Two jaws of a robot claw are geared together through the roots of their outer fingers. Design that finger; one shape must serve both jaws, either way up. Datum: pivot centre, x to the tip, y outward, in mm.

- Pivot: one finger in three is pressed on a 9 mm ball bearing and must stay on upside down at 40 °C. The others swing on 8.935 mm bushes.
- Partner: the same gear form, 1:1, centres 29 apart, give or take 0.3. Seen from the finger, the partner's centre moves between -71° and -147°.
- Channel screws, M3: (39.0, 18.5) and (26.6, 19.9).
- Standoff screws, M3: (49, 16.2) and (61.5, 18).
- Tip at x = 88, gripping on the inner side; objects are round or flat.
- Servo stall puts 2 N m through the teeth. They run dry.
- Children handle it. 6,000 a year, no dies.

Teeth and blade in one flat piece save a separate gear and its fixing. I cut it by laser from 1.9 mm 6061-T6, hard enough for the teeth, then tumble and anodise it.

Eleven teeth to the circle give a pitch radius of 14.5 mm; six are cut. A tooth tip takes 2000 / 16.9 = 118 N, and the root section sees 6 × 118 × 4.8 / (1.9 × 3.8²) = 124 MPa, about half of yield. Each tooth is thinned by 0.2 mm and has a round tip, for centres that vary and dry running.

The pivot hole is cut small, then reamed to 8.985 mm. That grips the 9 mm bearing, and heat to 40 °C loosens it by only 0.002 mm. The same hole runs on the bushes with 0.05 mm of play.

The gripping edge is a hollow arc of 37.9 mm radius with scallops 1.4 mm deep, to cage round objects. Two round holes and a slot lighten the root.

The part in CadQuery (millimetres):

```python
"""Pivot finger."""

from math import acos, cos, degrees, dist, radians, sin, tan
import cadquery as cq

SHEET = 1.9  # the stock gauge for 2 mm sheet
CORNER_R = 2
M3_CLEAR = 3.2
BEARING_D = 9
PIVOT_PITCH = 29
TEETH, TEETH_CUT, PRESSURE_ANGLE = 11, 6, 20
TOOTH_STEP = 360 / TEETH
PITCH_R, ROOT_R, TIP_R = PIVOT_PITCH / 2, 11.3, 17.3  # contact ratio 1.27, and over 1.15 with the pivots 0.3 nearer or farther
FIRST_TOOTH, TOOTH_THINNING, TOOTH_ROUND, ROOT_ROUND = -44, 0.2, 0.9, 1.4
FINGER_L = 88
CLAW = [(85, 0), (FINGER_L + 0.3, 0), (86.5, 7.3), (63, 22.5)]  # tip, its outer corner and the knee
LONG_BACK = [(27.5, 24.7), (-3, 8.7), (7, -5.9), (19, -0.3), (23, -2.5), (32, -2.5)]
BOW_CENTRE, BOW_R = (57.7, -25.7), 37.9  # the gripping edge
SCALLOPS, SCALLOP_R, SCALLOP_DEPTH, SCALLOP_FROM, SCALLOP_SPAN = 12, 2, 1.4, 51.5, 81
CREST_ROUND, TIP_ROUND = 0.6, 1
STANDOFF_AT = [(49, 16.2), (61.5, 18)]
BIG_HOLE_AT, BIG_HOLE = (16.5, 10.3), 9.2
SMALL_HOLE_AT, SMALL_HOLE = (25.3, 2.2), 5
SLOT_AT, SLOT_L, SLOT_W, SLOT_ANGLE = (28.7, 10), 12, 3, 22
PIVOT_HOLE = BEARING_D - 0.015  # reamed N6; once anodised it always grips the bearing, which keeps the follower in mesh upside down
BRACKET_AT, BRACKET_ANGLE = (32.8, 19.2), -6.5  # middle of its two screws on the finger
BRACKET_PITCH = 12.5


def polar(r, angle, centre=(0, 0)):
    return (centre[0] + r * cos(radians(angle)), centre[1] + r * sin(radians(angle)))


def corners_at(body, points, within=0.01):
    return body.edges("|Z").filter(
        lambda e: any(dist((e.Center().x, e.Center().y), p) < within for p in points)
    )


def corners_on(body, centre, r):
    return body.edges("|Z").filter(
        lambda e: abs(dist((e.Center().x, e.Center().y), centre) - r) < 0.001
    )


BRACKET_SCREWS = [polar(k * BRACKET_PITCH / 2, BRACKET_ANGLE, BRACKET_AT) for k in (-1, 1)]


def make_tooth():
    """One tooth along x: an arc through three points of the involute, radial below the base circle, with a round tip."""
    base_r = PITCH_R * cos(radians(PRESSURE_ANGLE))

    def flank(r):
        involute = [degrees(tan(a) - a) for a in (radians(PRESSURE_ANGLE), acos(base_r / r))]
        return TOOTH_STEP / 4 - degrees(TOOTH_THINNING / 2 / PITCH_R) + involute[0] - involute[1]

    low, high = [
        [polar(r, k * flank(r)) for r in (base_r, PITCH_R + 0.5, TIP_R)] for k in (-1, 1)
    ]
    tooth = (
        cq.Workplane("XY")
        .moveTo(0, 0)
        .lineTo(*low[0])
        .threePointArc(low[1], low[2])
        .lineTo(*high[2])
        .threePointArc(high[1], high[0])
        .close()
        .extrude(SHEET)
    )
    return corners_on(tooth, (0, 0), TIP_R).fillet(TOOTH_ROUND)


def make_blade(back):
    """A finger's blade: the claw, the given back, and the bowed edge with its scallops."""
    bow = cq.Workplane("XY", origin=(*BOW_CENTRE, 0)).circle(BOW_R).extrude(SHEET)
    scallops = (
        cq.Workplane("XY", origin=(*BOW_CENTRE, 0))
        .polarArray(BOW_R + SCALLOP_DEPTH - SCALLOP_R, SCALLOP_FROM, SCALLOP_SPAN, SCALLOPS)
        .circle(SCALLOP_R)
        .extrude(SHEET)
    )
    blade = cq.Workplane("XY").polyline([*CLAW, *back]).close().extrude(SHEET).cut(bow).cut(scallops)
    blade = corners_on(blade, BOW_CENTRE, BOW_R).fillet(CREST_ROUND)
    blade = corners_at(blade, [CLAW[1]]).fillet(TIP_ROUND)
    return corners_at(blade, [*CLAW[2:], *back]).fillet(CORNER_R)


finger = make_blade(LONG_BACK).union(cq.Workplane("XY").circle(ROOT_R).extrude(SHEET))
tooth = make_tooth()
for i in range(TEETH_CUT):
    finger = finger.union(tooth.rotate((0, 0, 0), (0, 0, 1), FIRST_TOOTH - i * TOOTH_STEP))
finger = corners_on(finger, (0, 0), ROOT_R).fillet(ROOT_ROUND)

result = (
    finger.faces(">Z")
    .workplane(origin=(0, 0, SHEET))
    .pushPoints(STANDOFF_AT + BRACKET_SCREWS)
    .hole(M3_CLEAR)
    .pushPoints([BIG_HOLE_AT])
    .hole(BIG_HOLE)
    .pushPoints([SMALL_HOLE_AT])
    .hole(SMALL_HOLE)
    .pushPoints([(0, 0)])
    .hole(PIVOT_HOLE)
    .pushPoints([SLOT_AT])
    .slot2D(SLOT_L, SLOT_W, SLOT_ANGLE)
    .cutThruAll()
)
```
